- Seats the rear end of a return spring on a drill attachment's shank and passes its force to a retaining clip.
- All positions are forward of the clip's front face.
- Shank: hexagon, 6.35 mm across flats and 7.2 mm over its corners.
- Clip: 7.6 mm outside diameter, in a groove of the shank.
- Spring: 9 mm outside, 7.6 mm inside, 13 mm free, 1.4 N/mm. It must push with 5 to 7 N at rest.
- The spring's other end bears on a sliding body at 9.86 mm, which comes back to 6.56 mm in use and mustn't touch this part.
- Assembly: slides on from the shank's rear and is pressed forward while the clip goes in.
- Dusty building sites, speeds up to 2,500 rpm.
- Quantity: 100,000 a year.

The spring's inside is as wide as the clip's outside, so the spring would slip over it; this piece has to bridge the two. The load is only 1.4 × (13 - 5.56), about 10 N, so free-cutting steel 11SMnPb30 will do, turned from bar and phosphated against rust.

The hole is a broached hexagon, 6.5 mm across flats. A round hole that passes the shank's corners would leave the clip a ledge of barely 0.2 mm, while the hexagon leaves up to 0.55 mm over the flats that the clip covers.

The floor is 1 mm thick, which fits the spring at 8.86 mm and gives 5.8 N. A rim round it, 9.3 mm inside and 10.1 mm outside, keeps the spring's end centred with 0.15 mm a side. At 4.2 mm high overall, the cup stays 2.4 mm short of the body at full travel.

The model, in CadQuery:

```python
"""Collar."""

import math

import cadquery as cq

COLLAR_D, COLLAR_H, COLLAR_CHAMFER = 10.1, 4.2, 0.15
COLLAR_BORE, COLLAR_FLOOR, COLLAR_AF = 9.3, 1, 6.5

collar = (
    cq.Workplane("XY")
    .circle(COLLAR_D / 2)
    .extrude(COLLAR_H)
    .edges("%CIRCLE")
    .chamfer(COLLAR_CHAMFER)
    .faces(">Z")
    .workplane()
    .hole(COLLAR_BORE, COLLAR_H - COLLAR_FLOOR)
)
hexagon = (
    cq.Workplane("XY")
    .polygon(6, COLLAR_AF / math.cos(math.pi / 6))
    .extrude(COLLAR_FLOOR)
)

result = collar.cut(hexagon)
```
